When a bottle-top pump is purged, this tube leads the liquid back down into the bottle. It enters the underside of the valve block, which rests on the bottle's rim: going up from there, the hole is M6 x 1 to 14 mm and 5 mm wide to a flat floor at 16 mm, with a 3.5 mm passage beyond. Going down, the pump's standing surface is at 24.5 mm and a neighbouring filling spigot ends at 15 mm, and the neck's wall may come within 3.5 mm of the tube's axis. Users remove it by hand to clean the valve beside it. It carries strong reagents and is steamed at 121 °C; 10,000 a year.

PTFE takes the reagents and the steam, and it is sold as tube. A 6 mm tube with a 3 mm bore needs only a thread, a nose and a parting cut on the lathe.

The outside is the thread's own 6 mm, so the tube reaches 3 mm from its axis and clears the neck by 0.5 mm.

The top 3.5 mm is turned down to 4.7 mm. This nose passes the 5 mm hole and seats on its floor round the 3.5 mm passage, so no separate seal is needed.

The tube is 36 mm long: 16 mm in the block and 20 mm below it. That gives fingers something to turn, lets the liquid out 5 mm below the filling spigot's end, and stays 4.5 mm above the surface on which the pump stands.

The part in OpenSCAD (millimetres):

```openscad
// Return tube, upright as in the pump; z = 0 is its lower end, 20 mm below the valve block's underside.

$fn = 96;

RETURN_M = 6;
RETURN_L = 36;
RETURN_BORE = 3;
RETURN_NOSE_D = 4.7;
RETURN_NOSE_L = 3.5;

nose = RETURN_L - RETURN_NOSE_L;

// outline of (radius, z), revolved about the Z axis
rotate_extrude()
    polygon([
        [RETURN_BORE / 2, 0],
        [RETURN_M / 2, 0],
        [RETURN_M / 2, nose - 0.7],
        [RETURN_NOSE_D / 2, nose],
        [RETURN_NOSE_D / 2, RETURN_L],
        [RETURN_BORE / 2, RETURN_L],
    ]);
```
